- Carries the small air cylinder that presses a screwdriver bit down, on a head that moves up and down.
- Datum: the cylinder's axis, and the face on which its front cap sits.
- Cylinder: cap 26 across. Below it, a threaded nose M22 x 1.5, 16 long, with a nut 29 across flats and 7 high.
- Tool plate: flat face 29 behind the axis, M4 threads 23 either side, 9 and 22 above the datum face.
- The rod's coupling rises to 22 below the datum face.
- Reaction: 38 N upward at every screw, 157 N if the pressure regulator fails.
- The cylinder is fitted to it on the bench; the screws must then be reached from the front.
- Yearly need: 300.

The push comes back upward, 29 mm in front of the plate, so the piece is an angle: a shelf under the cylinder and a foot that rises beside it.

The shelf is 32 mm wide and 6 thick. Where it meets the foot, 23 mm from the axis, 157 N gives 3.6 N m on 32 x 6²/6 = 192 mm³: 19 MPa. At the usual 38 N it is under 5 MPa, so repeated strokes do no harm. With the nut, it takes 13 of the 22 mm above the coupling; the cylinder's nose reaches 16 down, which leaves 6.

The foot is 58 mm wide, so its four screws lie well outside the 26 mm cap and a driver passes on either side. The worst loaded pair carries about 110 N each in the fault case.

A bent sheet would need a large inner radius and spring back. Milled from solid 6061, the 22.1 mm bore stays parallel to the foot and the shelf square to it, so the cylinder pushes in line.

The part in CadQuery (millimetres):

```python
"""Cylinder bracket. Origin on the cylinder's axis, under the shelf."""

import cadquery as cq

SIDES = (-1, 1)
CLEAR = {2: 2.4, 3: 3.4, 4: 4.5, 5: 5.5, 6: 6.6, 8: 9}
LEAD_IN = 0.5
SCREW_Y = 517
EAR_Y = (-28, -20)
BIT_Y = 452
TOOL_PLATE = (100, 8, 225)
TOOL_FACE = SCREW_Y + EAR_Y[0] - TOOL_PLATE[1] - BIT_Y  # from the bit back to the plate
FOOT_T, SHELF_Z, SHELF_T, BRACKET_SCREWS = 6, 402, 6, [(s * 23, z) for s in SIDES for z in (417, 430)]
NOSE_D = 22

foot = (TOOL_FACE - FOOT_T, TOOL_FACE)

# Shelf, with the bored seat and its lead-in
bracket = (
    cq.Workplane("XY", origin=(0, -16, 0))
    .box(32, TOOL_FACE + 16, SHELF_T, centered=(True, False, False))
    .faces(">Z")
    .workplane(origin=(0, 0, 0))
    .hole(NOSE_D + 0.1)
    .faces(">Z")
    .edges("%CIRCLE")
    .chamfer(LEAD_IN)
)

# Root of the foot, and the rounded corners of the shelf
bracket = bracket.union(
    cq.Workplane("XY", origin=(0, foot[0], 0)).box(58, FOOT_T, SHELF_T, centered=(True, False, False))
)
bracket = (
    bracket.edges("|Z")
    .edges(cq.selectors.BoxSelector((-17, foot[0] - 1, -1), (17, foot[0] + 1, SHELF_T + 1)))
    .fillet(3)
)
bracket = bracket.edges("|Z and <Y").fillet(6)

# Foot, with its screw holes
bracket = bracket.union(
    cq.Workplane("XY", origin=(0, foot[0], 0)).box(58, FOOT_T, 34, centered=(True, False, False))
)
bracket = (
    bracket.copyWorkplane(cq.Workplane("XZ", origin=(0, foot[0], 0)))
    .pushPoints([(x, z - SHELF_Z) for x, z in BRACKET_SCREWS])
    .hole(CLEAR[4], FOOT_T)
)

result = bracket
```
